- Carries the drive for a robot's wrist from behind the elbow to the wrist, inside a hollow shaft that turns independently.
- Datum: this shaft's rear end.
- Driving wheel: hub from 1 to 15.4 mm, pressed on, 6 mm key.
- Mitre gear: hub from 1,718 to 1,733 mm, bore 18, pressed on, 6 mm key.
- Both hubs need a stop on their inner side, which also sets the shaft's end play.
- Thrust washers, 22 × 38 × 1.5 mm, lie between the hubs and the hollow shaft's ends, at 15.5 to 17 and 1,716.5 to 1,718 mm. The stops must fit inside their bores.
- Supports, all for 18 mm: needle bearings without inner rings, centred at 25 and 1,708 mm, and plain bushes at 593 and 1,160 mm.
- 35 N m at peak, 14 steady; up to 1,850 rpm both ways.
- 400 a year.

The needles run straight on the shaft, so it must be hard and ground over its whole length. Hardened and ground 18 mm bar can be bought that way, and is sawn to 1,735 mm.

At peak the shear is 16 × 35,000 / (π × 18³) = 31 MPa, and the shaft winds up about 4°. Speed matters more. Held at the ends alone it would whirl near 770 rpm. With the two bushes the longest span is 568 mm, and the limit rises to about 6,800 rpm.

The stops are snap rings in ground grooves 1.3 mm wide and only 0.4 mm deep, so they weaken the bar little. Each hub is pressed on until it meets its ring. The keyseats are milled 3.5 mm deep close to the ends, and both ends have a 2 mm ground lead-in, so the bar enters bushes and hubs without scoring them.

The model, in FreeCAD:

```python
"""Inner shaft."""

import FreeCAD as App
import Part
from FreeCAD import Vector

FOREARM_LENGTH = 1730
LEAD_IN = 0.5

KEY_6 = (6, 6, 14, 3.5)  # width, height, length, sunk; DIN 6885 A
MOTOR_COLLAR = 8  # from a motor's face to its shaft's shoulder
INNER_CIRCLIP = (17.2, 1.3, 1.2)  # root, slot, thick
GEARBOX_REAR = -165
WHEEL_DISH = 5  # the inner wheel is dished over the boss for the motors' inner screws
WHEEL_X = GEARBOX_REAR + MOTOR_COLLAR + WHEEL_DISH  # where the inner shaft begins
TRANSFER_MODULE = 2
TRANSFER_COUNT = 32
CROSS_X = -2 * TRANSFER_MODULE * TRANSFER_COUNT  # the cross shaft, from the tilt axis
SMALL_MITRE_FRONT = 21  # measured from the cones' apex
INNER_SHAFT_D = 18
INNER_SHAFT_LENGTH = FOREARM_LENGTH + CROSS_X - SMALL_MITRE_FRONT + 2 - WHEEL_X
INNER_RINGS_Z = (15.4, INNER_SHAFT_LENGTH - 17 - INNER_CIRCLIP[2])  # inside the thrust washers; wheel and mitre gear are pressed up to them, which leaves 0.1 of end play
RAMP_RUN = 2  # a long lead-in on the outside edge, for a seal's lip or a loose ring
INNER_SHAFT_KEYS = (8, INNER_SHAFT_LENGTH - 9.5)


def turned(d, length):
    """A round bar along z with a long lead-in at both ends."""
    r = d / 2
    bottom = Part.makeCone(r - LEAD_IN, r, RAMP_RUN)
    middle = Part.makeCylinder(r, length - 2 * RAMP_RUN, Vector(0, 0, RAMP_RUN))
    top = Part.makeCone(r, r - LEAD_IN, RAMP_RUN, Vector(0, 0, length - RAMP_RUN))
    return bottom.multiFuse([middle, top])


def circlip_groove(clip, z):
    root, slot, thick = clip
    base = Vector(0, 0, z - (slot - thick) / 2)
    mouth = INNER_SHAFT_D - root / 2
    return Part.makeCylinder(mouth, slot, base).cut(Part.makeCylinder(root / 2, slot, base))


def make_key(key, z):
    """A key in the shaft, facing +x, with its middle at z."""
    w, h, length, sunk = key
    x = INNER_SHAFT_D / 2 - sunk
    r = w / 2
    low, high = z - length / 2 + r, z + length / 2 - r
    a, b = Vector(x, r, low), Vector(x, r, high)
    c, d = Vector(x, -r, high), Vector(x, -r, low)
    wire = Part.Wire([
        Part.LineSegment(a, b).toShape(),
        Part.Arc(b, Vector(x, 0, high + r), c).toShape(),
        Part.LineSegment(c, d).toShape(),
        Part.Arc(d, Vector(x, 0, low - r), a).toShape(),
    ])
    return Part.Face(wire).extrude(Vector(h, 0, 0))


part = turned(INNER_SHAFT_D, INNER_SHAFT_LENGTH)
for z in INNER_RINGS_Z:
    part = part.cut(circlip_groove(INNER_CIRCLIP, z))
for z in INNER_SHAFT_KEYS:
    part = part.cut(make_key(KEY_6, z))

result = part
Part.show(result)
```
